Seal the joint between a motor's flat top and the small hood over its power cable entry. Datum: midway between the hood's two screws, x toward the shaft end, y across.

- Hood footprint: x from −11.5 to 10.5, y ±14. It presses down with a rim 1.8 mm wide. At the front the rim is open for 9.7 mm about y = 0; there the foot of the cable's rubber grommet, squeezed in its arch, presses instead.
- The motor's top has two half-round grooves along x, 1 mm wide and 0.5 mm deep, at y = ±13.4. At x = −11 the housing ends and the rear shield begins, level with it.
- Two solid stops on the hood, 5.6 mm across at y = ±9.4, hold it 0.8 mm above the motor.
- A window in the motor, 17 mm across and 4.5 mm along x with round ends, centred at x = −5.8, must stay open for a plug and a wire.
- A cable ferrule's corner at x = 3.4, y = 0 comes down to 0.1 mm above the motor.
- Splashing water and oil mist, warm metal.
- 30,000 a year.

With the gap fixed at 0.8 mm by the stops, 1 mm sheet is squeezed by a fifth whatever the screw torque. NBR stands oil mist. A flat shape needs only a steel-rule die, so it is cut from sheet.

The outline follows the whole footprint, 22 × 28 mm, so the hood's rim and, in its opening, the grommet land on rubber all round. The grooves lie under the rim's sides and let water in beneath the gasket, so only the 0.7 mm of rim inside them (y = 12.2 to 12.9) seals there; at the rear it is the 1.3 mm ahead of the housing's end. That line is unbroken but narrow: splash-test the first motors at the sides. One piece with openings is easier to lay than a narrow frame. The stops pass through 5.6 mm holes, which also locate the gasket.

The window opening matches the motor's. The narrowest strip, between window and stop holes, is about 1.5 mm. A 4.5 mm hole at x = 3.4 clears the ferrule's corner, which would otherwise press into the rubber and lift the cable.

The model, in CadQuery:

```python
"""Hood gasket. Open for the hood's stops, over the housing's window and under the ferrule's lower corner."""

import cadquery as cq

WINDOW_AT, WINDOW_L, WINDOW_W = -82.8, 4.5, 17  # way for the phase plug and, beside it, the earth core
HOOD_AT = -77
HOOD_FRONT = 10.5
HOOD_REAR = 11.5
HOOD_W = 28
HOOD_EDGE = 0.6
HOOD_SCREWS = 18.8
HOOD_GASKET_T = 1
HOOD_STOP_D = 5.6
ANCHOR_AT = 3.4
GASKET_RELIEF = 4.5

result = (
    cq.Workplane("XY")
    .box(HOOD_FRONT + HOOD_REAR, HOOD_W, HOOD_GASKET_T, centered=(True, True, False))
    .translate(((HOOD_FRONT - HOOD_REAR) / 2, 0, 0))
    .edges("|Z")
    .fillet(HOOD_EDGE)
    .faces(">Z")
    .workplane(origin=(0, 0, 0))
    .pushPoints([(0, -HOOD_SCREWS / 2), (0, HOOD_SCREWS / 2)])
    .hole(HOOD_STOP_D)
    .pushPoints([(WINDOW_AT - HOOD_AT, 0)])
    .slot2D(WINDOW_W, WINDOW_L, 90)
    .cutThruAll()
    .pushPoints([(ANCHOR_AT, 0)])
    .hole(GASKET_RELIEF)
)
```
